We need the rear cover of a piston pump, which leads oil in and out; 6,000 a year. Sizes run from its joint face and the shaft's axis. Four M12 x 40 screws at ±50 across and ±57 up hold it to the case, with an O-ring of 124 x 2 mm between. A bearing cup, 42 mm outside and 12 wide, must stand 4 mm proud of the joint. Two 6 mm dowels stand 7 mm out of the case and locate the cover: one 35 across on the suction side and 62 up, the other 35 across on the pressure side and 62 down. A hump on the case, 48 mm wide, overhangs the joint from 68 up. A valve plate lies on the joint, with slots 7 mm wide on a 68 mm circle, inlet and outlet opposite; a 4 mm pin, pressed into the cover 43.5 up, keeps it from turning. Hoses bolt on 76 mm to each side, on axes 38 mm behind the joint: SAE J518 code 61, 2 inch suction, bored 50 mm, and 1 inch pressure, bored 25 mm. Outlet oil, at 250 bar with peaks of 315, also feeds a regulator through the joint, 35 across on the pressure side and 63 up, where an O-ring of 5 x 1.5 mm seals it. The pistons push outward with 28 kN. Outdoor use.

Each passage must turn from a curved slot into a round bore, which no drill can do, so the block is sand-cast in ductile iron round two cores. The slots' mouths are cast 5 mm wide and milled to 7, so the cutter cleans both sides. Behind them the passages widen to 10 mm. The pressure side's floor slopes at 45° toward its bore.

Round the 25 mm bore the wall is 10.5 mm, which gives about 46 MPa of hoop stress at 250 bar. The flatter kidney is worse and needs a pressure test.

The screws sit 21 mm behind the joint and reach 19 mm into the case. The thrust acts about 20 mm toward the pressure side, so the two screws there carry about 10 kN each. The bearing seat is 8 mm deep, which leaves 4 mm of the cup standing out, and two notches let a puller behind it. The O-ring's groove is 1.5 mm deep, for a quarter of squeeze.

The model, in CadQuery:

```python
"""Port block."""

from math import radians, tan
import cadquery as cq

AXIS_Z = 76
DRAFT = 1.5  # castings: degrees
FIT = 0.02
PIN_FIT = 0.015
PITCH_R = 34
JOINT_X = 156
PORT_W = 7
TIMING_R = 43.5
REAR_BEARING = (20, 42, 15, 12)
REAR_CUP_X = 164
EXPANDER_D = 6
EXPANDER_L = 6
DOWEL_D = 6
DOWEL_PLAY = 0.07
TIMING_D = 4
TIMING_DEPTH = 6
HUMP_Z = 68
BLOCK_SCREWS = [(y, z) for y in (-50, 50) for z in (-57, 57)]
DOWELS = [(-35, 62), (35, -62)]
FEED_Y = 35
FEED_Z = 63
BLOCK_T, BLOCK_TOP, PORT_X, PORT_Y, SUCTION_D, PRESSURE_D = 24, 71, 38, 76, 50, 25
RIM_X, RIM_TAPER, SCREW_SEAT_X = 15, 32, 21  # the rim falls away toward the back, and the screw heads stand clear
NOTCH_Z = HUMP_Z - 0.5
PLATE_SIDE = [(50, -AXIS_Z), (67.5, -64), (69.5, 0), (67.5, BLOCK_TOP)]
SUCTION_FLANGE, SUCTION_EDGE = [(-10, 51.5), (66, 51.5), (75.5, 35), (76.5, 0)], 10
SUCTION_BOLTS, PRESSURE_BOLTS = (42.9, 77.8), (26.2, 52.4)
DOME, PRESSURE_FLANGE = [(0, 10), (56, 10), (46, 44), (0, 47)], (5, 64, 49, 90, 37)
SUCTION_WALL, PRESSURE_WALL = 7, 10.5
KIDNEY_W, KIDNEY_ARC, KIDNEY_DEPTH, CROSS_X = 10, 128, 33, 9
OUTLET_FUNNEL, OUTLET_ROUND, OUTLET_END_Y = 48, 20, 29.5  # the pressure kidney's floor slopes at 45 degrees to its passage
KIDNEYS = {side: (-90 * side - KIDNEY_ARC / 2, KIDNEY_ARC) for side in (-1, 1)}
MOUTH_W, MOUTH_L, MOUTH_CUT = 5, 6, 8  # a kidney's mouth is cast narrow, and milled to the width of the valve plate's slots
JOINT_RING, GROOVE_W, GROOVE_DEPTH = (124, 2), 2.8, 1.5
FACE_SEAT = ("spot", 8.2, 1.15)


def tapped(d, pitch, length):
    return [("drill", round(d - pitch, 1), length + 2 * pitch), ("tap", d, length, pitch)]


def reamed(d, length, first="drill", last="ream"):
    return [(first, round(d - (0.2 if d < 13 else 0.5), 1), length + 1), (last, d, length)]


def flange_bolts(y, pattern):
    return [(PORT_X + i * pattern[0] / 2, y, k * pattern[1] / 2) for i in (-1, 1) for k in (-1, 1)]


EXPANDER = reamed(EXPANDER_D, EXPANDER_L, first="spot")
BLOCK_HOLES = {
    "bearing seat": ([(0, 0, 0)], (1, 0, 0), [("spot", 36, 11), ("bore", REAR_BEARING[1] - FIT, REAR_CUP_X - JOINT_X)]),
    "puller notches": ([(REAR_CUP_X - JOINT_X, 0, z) for z in (-16.5, 16.5)], (1, 0, 0), [("spot", 8, 3)]),
    "screw holes": ([(0, *p) for p in BLOCK_SCREWS], (1, 0, 0), [("drill", 13.5, BLOCK_T)]),
    "screw seats": ([(SCREW_SEAT_X, *p) for p in BLOCK_SCREWS], (-1, 0, 0), [("face", 21, 56)]),
    "dowels": ([(0, *p) for p in DOWELS], (1, 0, 0), reamed(DOWEL_D + DOWEL_PLAY, 8)),
    "timing pin": ([(0, 0, TIMING_R)], (1, 0, 0), reamed(TIMING_D - PIN_FIT, TIMING_DEPTH)),
    "feed port": ([(0, FEED_Y, FEED_Z)], (1, 0, 0), [FACE_SEAT, ("drill", 4, CROSS_X)]),
    "feed crossing": ([(CROSS_X, FEED_Y, BLOCK_TOP)], (0, 0, -1), [("drill", 5, 58), *EXPANDER]),
    "suction bolts": (flange_bolts(-PORT_Y, SUCTION_BOLTS), (0, 1, 0), tapped(12, 1.75, 18)),
    "pressure bolts": (flange_bolts(PORT_Y, PRESSURE_BOLTS), (0, -1, 0), tapped(10, 1.5, 17)),
}


def drillings(holes):
    """What a table of holes takes away."""
    cuts = []
    for mouths, way, steps in holes.values():
        way = cq.Vector(*way)
        for mouth in mouths:
            for kind, d, depth, *_ in steps:
                start, end = (-depth, 0) if kind == "face" else (-1.5, depth)
                cuts.append(cq.Solid.makeCylinder(d / 2, end - start, cq.Vector(*mouth) + way * start, way))
    return cuts


def kidney(x, start, arc, width):
    """A round-ended slot on the pistons' circle."""
    middle = cq.Edge.makeCircle(PITCH_R, angle1=start, angle2=start + arc)
    slot = cq.Wire.assembleEdges([middle]).offset2D(width / 2, "arc")[0]
    # z along the shaft, x up, y toward the suction side
    axial = cq.Plane(origin=(x, 0, 0), xDir=(0, 0, 1), normal=(1, 0, 0))
    return cq.Workplane(axial).placeSketch(cq.Sketch().face(slot))


def pad(x0, x1, y0, y1, top, corner=0.0, edge=0.0):
    """A drafted block that rises both ways from the parting at z = 0, with round corners and edges."""
    block = (
        cq.Workplane("XY", origin=((x0 + x1) / 2, (y0 + y1) / 2, 0))
        .rect(x1 - x0, y1 - y0)
        .extrude(top, taper=DRAFT)
    )
    if corner:
        block = block.edges("not(<Z or >Z)").fillet(corner)
    if edge:
        block = block.edges(">Z").fillet(edge)
    return block.mirror("XY", union=True)


def narrowing(outline, way, taper):
    """A solid that goes from an outline along a vector, and narrows."""
    way = cq.Vector(*way)
    end = outline.offset2D(-way.Length * tan(radians(taper)), "intersection")[0]
    return cq.Workplane(obj=cq.Solid.makeLoft([outline, end.moved(cq.Location(way))], True))


PAD_CUT_W = 50


def block_casting():
    """The outside as cast, parted at z = 0; x counts from the joint face."""
    dome = (  # over the kidneys
        cq.Workplane("XZ")
        .polyline([(x, r) for r, x in DOME])
        .close()
        .revolve(360, (0, 0, 0), (1, 0, 0))
        .edges(cq.selectors.BoxSelector((43.9, -1, -1), (44.1, 1, 1)))
        .fillet(10)
    )

    cover = (
        cq.Workplane("YZ", origin=(-RIM_X, 0, 0))
        .polyline(PLATE_SIDE + [(-y, z) for y, z in PLATE_SIDE[::-1]])
        .close()
        .extrude(2 * RIM_X)
        .edges("|X")
        .filter(lambda e: abs(e.Center().z) > 1)
        .fillet(16)
    )
    rim = cover.faces(">X").wires().val()
    cover = (
        cover.union(narrowing(rim, (BLOCK_T - RIM_X + 2, 0, 0), RIM_TAPER))
        .edges()
        .filter(lambda e: abs(e.Center().x - RIM_X) < 0.1)
        .fillet(6)
        .intersect(pad(-10, BLOCK_T, -90, 90, 80))
    )

    # a fillet where the dome meets the cover
    casting = cover.union(dome).edges(cq.selectors.BoxSelector((20, -55, -55), (25, 55, 55))).fillet(5)

    flange = (
        cq.Workplane("XZ", origin=(0, SUCTION_EDGE - PORT_Y, 0))
        .polyline([(x, -z) for x, z in SUCTION_FLANGE[:-1]] + SUCTION_FLANGE[::-1])
        .close()
        .extrude(20)
        .edges("|Y")
        .filter(lambda e: e.Center().x > 1 and abs(e.Center().z) > 1)
        .fillet(8)
    )
    outline = flange.faces(">Y").wires().val()
    flange = flange.union(narrowing(outline, (0, 22, 0), 13)).intersect(pad(-8, 100, -90, 30 - PORT_Y, 60))

    ports = cq.Plane(origin=(PORT_X, -60, 0), xDir=(-1, 0, 0), normal=(0, 1, 0))
    tube = (
        cq.Workplane(ports)
        .circle(SUCTION_D / 2 + SUCTION_WALL)
        .extrude(58)
        .edges(">Y")
        .fillet(8)
        .union(cq.Workplane(ports).circle(PRESSURE_D / 2 + PRESSURE_WALL).extrude(120))
    )
    return casting.union(flange).union(tube).union(pad(*PRESSURE_FLANGE, 5, 4))


def block_core(side):
    """The passage from a flange to its kidney, with its prints; -1 is the suction side."""
    r = (SUCTION_D if side < 0 else PRESSURE_D) / 2
    depth, end_y = (KIDNEY_DEPTH, r - PITCH_R - 3) if side < 0 else (OUTLET_FUNNEL, OUTLET_END_Y)
    core = kidney(depth, *KIDNEYS[side], KIDNEY_W).extrude(MOUTH_L - depth)
    if side > 0:
        funnel = (
            cq.Sketch()
            .polygon([(0, -depth), (depth, 0), (0, depth), (0, -depth)])
            .vertices(">X")
            .fillet(OUTLET_ROUND)
            .reset()
        )
        core = core.intersect(cq.Workplane("XZ").placeSketch(funnel).extrude(-PORT_Y))
    core = core.edges().filter(lambda e: e.BoundingBox().xmin > MOUTH_CUT).fillet(3)
    core = core.edges("<X").fillet(2)
    mouth = kidney(MOUTH_L, *KIDNEYS[side], MOUTH_W).extrude(-MOUTH_L - 15)
    passage = (
        cq.Workplane(cq.Plane(origin=(PORT_X, end_y, 0), xDir=(side, 0, 0), normal=(0, side, 0)))
        .circle(r)
        .extrude(PORT_Y + 15)
        .edges("<Y" if side > 0 else ">Y")
        .fillet(0.7 * r)
    )
    return core.union(mouth).union(passage)


block = block_casting().intersect(cq.Workplane("XY").box(100, 2 * PORT_Y, 200, centered=(False, True, True)))

# clears the hump
block = block.cut(cq.Workplane("XY", origin=(0, 0, NOTCH_Z)).box(60, PAD_CUT_W, 10, centered=(True, True, False)))

block = block.cut(block_core(-1)).cut(block_core(1))

groove = cq.Workplane("YZ").circle(JOINT_RING[0] / 2 + GROOVE_W).circle(JOINT_RING[0] / 2).extrude(GROOVE_DEPTH)
block = block.cut(groove)

for mouth in KIDNEYS.values():
    block = block.cut(kidney(0, *mouth, PORT_W).extrude(MOUTH_CUT))

result = cq.Workplane(obj=block.val().cut(*drillings(BLOCK_HOLES)).clean())
```
